- The roof of a 5-inch quadcopter: the battery is strapped on it, over thin stuck-on pads.
- Datum: craft centre, at the plate's underside; x aft, y right.
- M3 screws from above: (-30.6, ±14.3) through a bumper that lies on the plate; (31.2, ±14.1) and (62.3, ±10.6) with 6 mm countersunk heads, which must not stand proud.
- Side covers hook in from below with barbed tabs, 3.6 × 1.4, at x = -21.8 and 22.4, y = ±15.4.
- Two 4 mm battery leads rise through the plate's level at x = 62 to 72, within y = ±5.6.
- The aluminium cage that carries the plate also rises beside it, up to its upper face: at y = ±17.7 for x = -36 to -27 and 28 to 34, and at y = ±13.8 for x = 39 to 58, with a straight slant between the last two. It bounds the ends too: at x = -34.3 for y = ±11.6 to ±17.6, and at x = 67.1 for y = ±6.4 to ±15.
- Propellers sweep 129 mm circles about (±80.5, ±82) at this height.
- Battery 215 g near x = 5; in a 20 g landing it presses with 42 N.
- Low cost matters; 1,500 a year.

A flat piece with a modest load and a tight price suits phenolic laminate, milled from sheet. Every recess is sunk from the upper face, so the sheet needn't be turned over.

As a beam between its screws the plate sees 42 × 61.8 / 4 = 650 N mm. At 35.2 mm wide and 2 mm thick that is 28 MPa, against roughly 100 for the laminate. The countersinks set the thickness too: they go 1.6 mm deep and leave 0.4 mm.

The propellers shape the tail. At full width the rear corners would pass within 2 mm of the blades, so the plate narrows to 30 mm there and keeps about 4. A notch in the rear edge lets the battery leads up.

Each tab slot widens inboard in a recess 1.1 mm deep. The barb catches on the 0.9 mm left below it and stays under the surface, clear of pads and battery.

The model, in CadQuery:

```python
"""Top plate."""

import cadquery as cq

SIDES = (-1, 1)  # left, right
TOP_T = 2
BODY_HALF = 17.6
M3_CLEAR = 3.2
SUNK_HEAD_D = 6
SUNK_HEAD_RIM = 0.2
SINK_D = SUNK_HEAD_D + 2 * SUNK_HEAD_RIM
TOP_OUTLINE = [(-34.2, BODY_HALF, 1.5), (34, BODY_HALF, 2), (39, 13.7, 3), (58.5, 13.7, 2), (60.5, 15, 1), (67, 15, 2), (67, 6.6, 0.8), (59, 5.6, 2)]
NOSE_BOLTS = [(-44.7, 15), (-30.6, 14.3)]
TOP_BOLTS = [(31.2, 14.1), (62.3, 10.6)]
SIDE_TAB_X, SIDE_TAB_W, SIDE_TAB_T, SIDE_TAB_PLAY = (-21.8, 22.4), 3.6, 1.4, 0.2
UPPER_TAB_Y = 15.4
TAB_BARB, BARB_ROOM = 0.8, 1.1  # each tab's barb faces inboard and catches in a recess on the far side of its plate


def prism(points, height):
    """An extruded polygon; each point's third number rounds that corner."""
    body = cq.Workplane("XY").polyline([p[:2] for p in points]).close().extrude(height)
    for x, y, radius in points:
        body = body.edges(cq.selectors.NearestToPointSelector((x, y, height / 2))).fillet(radius)
    return body


def both_sides(half):
    """A half outline and its mirror image across the first axis."""
    return [*half, *[(p[0], -p[1], *p[2:]) for p in half[::-1]]]


def pairs(points):
    return [(x, side * y) for x, y in points for side in SIDES]


def tab_slots(xs, y, z, depth, barb=0):
    """Slots for the side covers' tabs; with barb, the wider recesses that their barbs catch in."""
    return (
        cq.Workplane("XY", origin=(0, 0, z))
        .pushPoints(pairs([(x, y - barb / 2) for x in xs]))
        .rect(SIDE_TAB_W + SIDE_TAB_T + 2 * SIDE_TAB_PLAY, SIDE_TAB_T + 2 * SIDE_TAB_PLAY + barb)
        .extrude(depth)
        .edges("|Z")
        .fillet(0.8)
    )


plate = (
    prism(both_sides(TOP_OUTLINE), TOP_T)
    .faces(">Z")
    .workplane(origin=(0, 0, 0))
    .pushPoints(pairs(NOSE_BOLTS[1:]))
    .hole(M3_CLEAR)
    .faces(">Z")
    .workplane(origin=(0, 0, 0))
    .pushPoints(pairs(TOP_BOLTS))
    .cskHole(M3_CLEAR, SINK_D, 90)
    .cut(tab_slots(SIDE_TAB_X, UPPER_TAB_Y, 0, TOP_T))
    .cut(tab_slots(SIDE_TAB_X, UPPER_TAB_Y, TOP_T, -BARB_ROOM, TAB_BARB))
)

result = plate
```
